- Aims the water jet that drives a pool robot; the owner turns it by hand to set the course.
- Datum: the shell's sloping pad, z = 0 outward along the ring's axis, x downhill. The axis points 50 degrees above level.
- Pad: 2.5 mm thick with a 66.8 mm hole. A notch on the downhill side reaches 36.5 mm radius and is 38 mm wide; its ends must stop the ring at ±30 degrees.
- Foam ring on the pad, 75 to 87 mm across, 3 mm thick, to be squeezed to 2 mm.
- Scale dots at 62 mm radius must stay visible.
- Duct below: 71 mm bore from z = -4.3 to -10.
- Flap: 73 mm disc that shuts at z = 10, hinged on a 2 x 24 mm pin at x = -40, z = 12. Its knuckle is 17.4 mm wide and it opens 40 degrees.
- About 10 m³/h, swirling, must leave nearly level.
- No 8 mm rod may reach the propeller below.
- Fitted without tools. 40,000 a year.

The jet arrives 50 degrees above level and must leave nearly flat, so the ring itself has to bend it. Seven curved vanes turn the water 45 degrees downhill. They are 1.3 mm thick at 7.5 mm pitch, and the 6.2 mm gaps keep out the rod. Four straight ribs under them take out swirl.

I mould it all in acetal, which springs well and slides easily in the pad's hole. Three hooks on tongues 13.5 mm long snap under the pad, each catching 1 mm beyond the hole's edge. Windows above the hooks let the mould form them without slides.

The brim is 92 mm across. Under it a narrow land squeezes the foam to 2 mm, which seals the gap under the brim and holds the setting by friction. It does not seal the hooks' windows, which let some 2% of the flow back in when the flap is shut. A key runs in the notch and stops at 30 degrees either way. Nine lugs round the brim give wet fingers a grip.

Two ears carry the flap's pin, and a bar behind them stops the flap's tail when it is open.

CAD program (CadQuery, mm):

```python
"""Outlet ring. z = 0 is the shell's pad, x points downhill."""

import math
import cadquery as cq

WALL = 2.5
RING_R, RING_TOP, SEAT_Z, DUCT_R, SPIGOT_R, SPIGOT_END = 46, 9.2, 10, 31, 33.3, -8
HOOKS, HOOK_SPAN, HOOK_R, KEY_R, KEY_SPAN = (80, 180, 280), 18, 34.4, 36, 4
GRID_Z, GRID_T, GRID_FOOT, GRID_RIBS, GRID_RIB_PITCH = 6.5, 1.3, -7, 4, 10  # the grid's ribs take the swirl out of the jet
VANES, VANE_PITCH, VANE_R, VANE_CENTRE, VANE_LEAN, VANE_TURN = 7, 7.5, 12, (10.3, 0.2), 5, 45  # its vanes turn the jet nearly level, with no gap over 7
BRIM_UNDER, BRIM_TOP, NECK_R = 3, 5, 38.2
HINGE_X = -40
HINGE_Z = 12
PIN_D, PIN_L = 2, 24
FOAM_SQUEEZED = 2


def slope(degrees):
    return math.tan(math.radians(degrees))


def polar(r, degrees):
    return r * math.cos(math.radians(degrees)), r * math.sin(math.radians(degrees))


def row(count, pitch):
    """Evenly spaced positions, centred on 0"""
    return [(i - (count - 1) / 2) * pitch for i in range(count)]


def about_z(part, degrees):
    return part.rotate((0, 0, 0), (0, 0, 1), degrees)


def block(length, width, z0, z1, draft, r=0):
    """A rectangular feature, with corners of radius r, that narrows by its draft on the way from z0 to z1."""
    ends = []
    for z, less in ((z0, 0), (z1, abs(z1 - z0) * slope(draft))):
        end = cq.Sketch().rect(length - 2 * less, width - 2 * less)
        if r:
            end = end.vertices().fillet(r - less).reset()
        ends.append(end.moved(cq.Location((0, 0, z))))
    return cq.Workplane("XY").placeSketch(*ends).loft(ruled=True)


def turned(points, arc=360):
    """A section (r, z, and a corner radius where there is one) revolved about z; a part of a turn lies evenly about +x."""
    feature = cq.Workplane("XZ").placeSketch(outline(points)).revolve(arc, (0, 0, 0), (0, 1, 0))
    return about_z(feature, -arc / 2) if arc < 360 else feature


def outline(points):
    """A polygon; a third number rounds that corner."""
    corners = [p[:2] for p in points]
    shape = cq.Sketch().polygon([*corners, corners[0]])
    for p in points:
        if len(p) > 2:
            shape = shape.reset().vertices(cq.selectors.NearestToPointSelector((p[0], p[1], 0))).fillet(p[2])
    return shape.reset()


def hook_window():
    """The opening above a hook of the outlet ring"""
    window = turned([(SPIGOT_R - 0.2, -WALL), (HOOK_R + 0.6, -WALL), (HOOK_R + 1.3, 11), (SPIGOT_R - 0.45, 11)], HOOK_SPAN + 6)
    return window.intersect(block(12, 2 * polar(HOOK_R, HOOK_SPAN / 2)[1], -WALL, 11, -3).translate((HOOK_R, 0, 0)))


def on_vane(side, angle):
    """A point (x, z) of the middle vane, where it leans by that angle; side is 1 on its back and -1 in its hollow."""
    x, z = polar(VANE_R + side * GRID_T / 2, angle)
    return VANE_CENTRE[0] - x, VANE_CENTRE[1] + z


def under_vanes():
    """The saw-toothed room under the vanes, in which their ribs lie"""
    foot, lip = on_vane(1, VANE_LEAN), on_vane(-1, VANE_TURN)
    tooth = [foot, on_vane(0, 30), lip, (lip[0] + 1, foot[1])]
    teeth = [(x + dx, z) for dx in row(VANES, VANE_PITCH) for x, z in tooth]
    return (
        cq.Workplane("XZ")
        .polyline([(-SPIGOT_R, GRID_FOOT), (-SPIGOT_R, foot[1]), *teeth, (SPIGOT_R, foot[1]), (SPIGOT_R, GRID_FOOT)])
        .close()
        .extrude(SPIGOT_R, both=True)
    )


def grid_room():
    """The grid hangs in the bore above the roots of the hooks, and leaves them room to spring"""
    return turned([(0, GRID_FOOT), (DUCT_R - 2, GRID_FOOT), (DUCT_R - 1.2, GRID_Z - 1), (DUCT_R + 0.6, GRID_Z - 1), (DUCT_R + 0.6, RING_TOP), (0, RING_TOP)])


def outlet_grid():
    """Curved vanes on straight ribs, which aim the jet and keep fingers from the propeller"""
    vane = (
        cq.Workplane("XZ")
        .moveTo(*on_vane(1, VANE_LEAN))
        .threePointArc(on_vane(1, VANE_TURN / 2), on_vane(1, VANE_TURN))
        .lineTo(*on_vane(-1, VANE_TURN))
        .threePointArc(on_vane(-1, VANE_TURN / 2), on_vane(-1, VANE_LEAN))
        .close()
        .extrude(SPIGOT_R, both=True)
    )
    rib = block(2 * SPIGOT_R, GRID_T, GRID_FOOT, RING_TOP, -0.6)
    grid = cq.Workplane("XY")
    for y in row(GRID_RIBS, GRID_RIB_PITCH):
        grid = grid.union(rib.translate((0, y, 0)))
    grid = grid.intersect(under_vanes())
    for x in row(VANES, VANE_PITCH):
        grid = grid.union(vane.translate((x, 0, 0)))
    return grid.intersect(grid_room())


ring = turned([(RING_R, 0.3), (RING_R - 0.1, BRIM_TOP, 2), (NECK_R + 0.2, BRIM_TOP, 1), (NECK_R, RING_TOP, 0.8), (SPIGOT_R, RING_TOP), (SPIGOT_R, SEAT_Z), (DUCT_R + 0.1, SEAT_Z), (DUCT_R, GRID_Z),
               (DUCT_R + 0.2, SPIGOT_END), (SPIGOT_R - 0.6, SPIGOT_END), (SPIGOT_R - 0.2, SPIGOT_END + 1), (SPIGOT_R, 6.8), (36, 6.8), (36.2, BRIM_UNDER), (39, BRIM_UNDER),
               (39.2, FOAM_SQUEEZED), (41, FOAM_SQUEEZED), (41.2, BRIM_UNDER), (43.8, BRIM_UNDER), (43.9, 0.3)])

lug = (
    cq.Workplane("XZ")
    .placeSketch(outline([(37.2, 4), (RING_R - 1, 4), (RING_R - 1, 0.3), (RING_R + 0.6, 0.3), (RING_R + 0.3, 9.6, 4), (37.2, 10.6, 0.8)]))
    .extrude(1.5, both=True)
    .intersect(block(14, 2.8, 0.3, 12, 2).translate((42, 0, 0)))
)
for angle in range(-144, 180, 36):
    ring = ring.union(about_z(lug, angle))

ring = ring.union(outlet_grid())

# sprung hooks, each under a window
window = hook_window()
hook = turned([(32, -WALL), (HOOK_R, -WALL), (HOOK_R, -WALL - 0.8), (32.5, SPIGOT_END + 0.5), (32, SPIGOT_END + 0.5)], HOOK_SPAN - 2)
hook_back = turned([(30, GRID_Z - 1), (DUCT_R + 0.1, GRID_Z - 1), (DUCT_R + 0.55, 3), (DUCT_R + 0.7, SPIGOT_END), (30, SPIGOT_END)], HOOK_SPAN)
slit = block(5, 2, SPIGOT_END, GRID_Z - 1, 1).translate((32.5, 0, 0))
for angle in HOOKS:
    ring = ring.cut(about_z(window, angle)).union(about_z(hook, angle)).cut(about_z(hook_back, angle))
    for side in (-1, 1):
        ring = ring.cut(about_z(slit, angle + side * HOOK_SPAN / 2))

# key between the steering stops
key = turned([(32.5, -WALL), (KEY_R, -WALL), (KEY_R + 0.2, 7.5), (32.5, 7.5)], KEY_SPAN + 2)
key = key.intersect(block(10, 2 * polar(KEY_R, KEY_SPAN / 2)[1], -WALL, 7.5, -0.6).translate((34, 0, 0)))
ring = ring.union(key)

# the bar that stops the flap's tail
ring = ring.union(block(2.6, PIN_L - 2, BRIM_TOP - 1.2, RING_TOP + 0.2, 2, 1.2).translate((HINGE_X - 3.6, 0, 0)))

ear = (
    cq.Workplane("XZ")
    .placeSketch(outline([(HINGE_X - 3.6, 4), (HINGE_X + 3.6, 4), (HINGE_X + 2.9, HINGE_Z + 2.8, 2.6), (HINGE_X - 2.9, HINGE_Z + 2.8, 2.6)]))
    .extrude(2, both=True)
    .intersect(block(12, 3.2, 4, 16, 0.7).translate((HINGE_X, 0, 0)))
)
for y in (PIN_L / 2 - 1.5, 1.5 - PIN_L / 2):
    ring = ring.union(ear.translate((0, y, 0)))

pin = cq.Workplane("XZ", origin=(HINGE_X, 0, HINGE_Z)).circle((PIN_D - 0.05) / 2).extrude(PIN_L, both=True)
ring = ring.cut(pin)

result = ring
```
